This part locates two battery packs on the deck of an inspection drone. Each pack is 97 x 240 x 118 mm, weighs 4.8 kg and stands on a 5 mm rubber pad. They lie side by side, their centres at x ±49.5 from the part's own centre, long side along y.

The deck is flat and offers M4 threads below its holes at x ±93, y -94, 2 and 94. Two webbing straps, 25 mm wide and 1.5 mm thick, go round both packs at y ±68 and pass beneath your part, where the deck is open out to x ±80. Sockets on the deck begin at y 163. Packs are lifted out upward by hand several times a day. Assume 3 g in any direction while landing. Quantity: 100 a year.

The straps hold the packs down, so the tray has to stop them sliding. Sideways at 3 g, 9.6 kg pushes with 283 N. A shallow tray with upturned lips does that, and laser-cut, bent 5052-H32 sheet of 1.5 mm makes it without tooling.

Outside it measures 204 x 246 mm. The packs together take 196 x 240 mm, so they have 2.5 mm free at each side, 1 mm where a strap runs up inside the lip, and 1.5 mm at each end, and lift out without jamming. The lips stand 19.5 mm above the deck and overlap the packs by 13 mm above the pads. If one end lip takes the whole push at its top edge, 283 N x 18.75 mm, down to the middle of the floor's sheet, on a 160 mm wide strip gives 88 MPa, well below yield.

The six screws sit under the packs. Their low button heads, 2.2 mm high, clear the packs, which the pads lift 5 mm off the floor. Four slots of 4 x 28 mm at x ±72 let the straps through, inside the deck's opening. Three windows save weight.

CAD program (CadQuery, mm):

```python
"""Battery tray."""

import math
import cadquery as cq

SHEET_T, BEND_R = 1.5, 2
BEAM_SCREW_X = 93
BEAM_SCREW_Y = (-140, -48, 48, 140)
BEAM_SCREWS = [(s * BEAM_SCREW_X, y) for s in (-1, 1) for y in BEAM_SCREW_Y]
TRAY_Y, TRAY_W, TRAY_L, TRAY_LIP = 46, 204, 246, 16
STRAP_Y = (-22, 114)
STRAP_SLOT_X = 72
CLEAR = {2: 2.4, 2.5: 2.9, 3: 3.4, 4: 4.5, 5: 5.5, 6: 6.6}


def window(x0, x1, y0, y1, radius):
    """A sheet-thick plate with rounded corners."""
    return (
        cq.Workplane("XY")
        .center((x0 + x1) / 2, (y0 + y1) / 2)
        .rect(x1 - x0, y1 - y0)
        .extrude(SHEET_T)
        .edges("|Z")
        .fillet(radius)
    )


def lip(reach, w, heading):
    """A bend and its upright leg, starting that far from the origin, in that direction from +y."""
    outer = SHEET_T + BEND_R
    c = math.sqrt(0.5)
    return (
        cq.Workplane("YZ")
        .moveTo(reach, 0)
        .threePointArc((reach + outer * c, outer - outer * c), (reach + outer, outer))
        .lineTo(reach + outer, outer + TRAY_LIP)
        .lineTo(reach + BEND_R, outer + TRAY_LIP)
        .lineTo(reach + BEND_R, outer)
        .threePointArc((reach + BEND_R * c, outer - BEND_R * c), (reach, SHEET_T))
        .close()
        .extrude(w, both=True)
        .edges("|Y")
        .edges(">Z")
        .fillet(4)
        .rotate((0, 0, 0), (0, 0, 1), heading)
    )


TRAY_SCREWS = [p for p in BEAM_SCREWS if abs(p[1] - TRAY_Y) < TRAY_L / 2]

x, y = TRAY_W / 2 - SHEET_T - BEND_R, TRAY_L / 2 - SHEET_T - BEND_R

tray = window(-x, x, -y, y, 5)
tray = tray.cut(
    cq.Workplane("XY")
    .pushPoints([(a, b - TRAY_Y) for a, b in TRAY_SCREWS])
    .circle(CLEAR[4] / 2)
    .extrude(SHEET_T)
)

for s in (-1, 1):
    for at in STRAP_Y:
        tray = tray.cut(window(s * STRAP_SLOT_X - 2, s * STRAP_SLOT_X + 2, at - TRAY_Y - 14, at - TRAY_Y + 14, 1.5))

for a, b in ((-106, -66), (-26, 28), (68, 106)):
    tray = tray.cut(window(-28, 28, a, b, 8))

for reach, w, heading in ((x, 85, 90), (x, 85, -90), (y, 80, 0), (y, 80, 180)):
    tray = tray.union(lip(reach, w, heading))

result = tray
```
